- One of two long bars that hold a gripping hand and a tool out in front of a robot.
- Datum: the floor of a pocket in the root plate, 30.4 mm square and 10 deep.
- Root screws through the plate: one M8 in the centre, four M5 at ±10.5 mm both ways.
- The hand's bridge rests on the bar's top at 1,037 mm. Its two M5 screws are 22 apart lengthwise, and its place is set on assembly.
- A tool holder meets the bar's end at 1,620, with a central M8 screw and a 4 mm pin at (10.5, 10.5). A sensor is screwed to the outer side, 24 before the end.
- A sensor lead and two air hoses follow the bar.
- Load: 43 N of workpiece at the bridge, about 80 N m at the root with all weights, and twice that in a hard stop. Low mass matters.
- One a year, dry hall.

Slotted 30 mm profile in 6063-T6 suits the loose positions: bridge and sensor slide on slot nuts, and clips hold the lead in a slot. It is sawn to 1,620 mm, tapped at both ends and anodised.

Strength is ample: 160 N m on 46,000 mm⁴, 15 mm from the middle, is 52 MPa. Stiffness is the weak point, since 43 N at 1,027 mm from the pocket's mouth bends the bar about 5 mm. A solid bar would bend about a third less but weigh 2.4 kg/m instead of 1.4. I accept the sag, and positions are taught under load.

The root is held by M8 in the central bore and M5 in the four solid corners, which keep the joint from rocking. At the tip, the central M8 and a 4 mm dowel hole in one corner fix the tool holder and its angle.

The model, in FreeCAD:

```python
"""Near bar. Drawn on end: z = 0 is the pocket's floor and z runs to the tip; with the tool level, +y is the bar's top and +x faces the other bar."""

import math
import FreeCAD as App
import Part
from FreeCAD import Vector

UP = Vector(0, 0, 1)
DOWN = Vector(0, 0, -1)
ORIGIN, BOTH = Vector(0, 0, 0), (-1, 1)
PITCH = {2.5: 0.45, 3: 0.5, 4: 0.7, 5: 0.8, 6: 1, 8: 1.25, 9.728: 0.907, 10: 1.5, 12: 1.5, 16: 2, 17: 1}  # 12: cable glands; 17: motor plugs
SLOT_6 = dict(mouth=6.2, lip=3, deep=9.2, room=11.6, edge=3.2)
BAR = 30
BAR_R = 3.5
NEAR_BAR_L = 1620
BAR_CORNER = 10.5  # screws at the root, and a dowel at the tip


def drill(shape, points, way, d, depth):
    return shape.cut([Part.makeCylinder(d / 2, depth, p, way) for p in points])


def tap_drill(m):
    return round(m - PITCH[m] + 0.01, 1)


def tap(shape, points, way, m, engaged):
    """Blind threads, with room under the screw's tip for the tap's lead."""
    return drill(shape, points, way, m, engaged + math.ceil(3.5 * PITCH[m]))


def grid(dx, dy):
    return [Vector(i * dx / 2, j * dy / 2, 0) for i in BOTH for j in BOTH]


def t_slot(slot):
    """A T-slot that opens at the origin and runs in along +y."""
    wide = slot["lip"] + slot["edge"] + 0.3
    half = [(slot["mouth"] / 2, 0), (slot["mouth"] / 2, slot["lip"]), (slot["room"] / 2, slot["lip"]), (slot["room"] / 2, wide), (slot["mouth"] / 2 + 0.5, slot["deep"])]
    points = [Vector(x, y, 0) for x, y in half + [(-x, y) for x, y in reversed(half)]]
    return Part.Face(Part.makePolygon(points + points[:1]))


def extruded_bar(length):
    blank = Part.makeBox(BAR, BAR, length, Vector(-BAR / 2, -BAR / 2, 0))
    corners = [e for e in blank.Edges if e.BoundBox.ZLength > length / 2]
    blank = blank.makeFillet(BAR_R, corners)
    slot = t_slot(SLOT_6).translated(Vector(0, -BAR / 2, 0)).extrude(UP * length)
    slots = [slot.rotated(ORIGIN, UP, turn) for turn in range(0, 360, 90)]
    return drill(blank.cut(slots), [ORIGIN], UP, tap_drill(8), length)


length = NEAR_BAR_L

bar = extruded_bar(length)
bar = tap(bar, [ORIGIN], UP, 8, 19)
bar = tap(bar, grid(2 * BAR_CORNER, 2 * BAR_CORNER), UP, 5, 14)
bar = tap(bar, [Vector(0, 0, length)], DOWN, 8, 19)
bar = drill(bar, [Vector(BAR_CORNER, BAR_CORNER, length)], DOWN, 4, 10)

result = bar
Part.show(result)
```
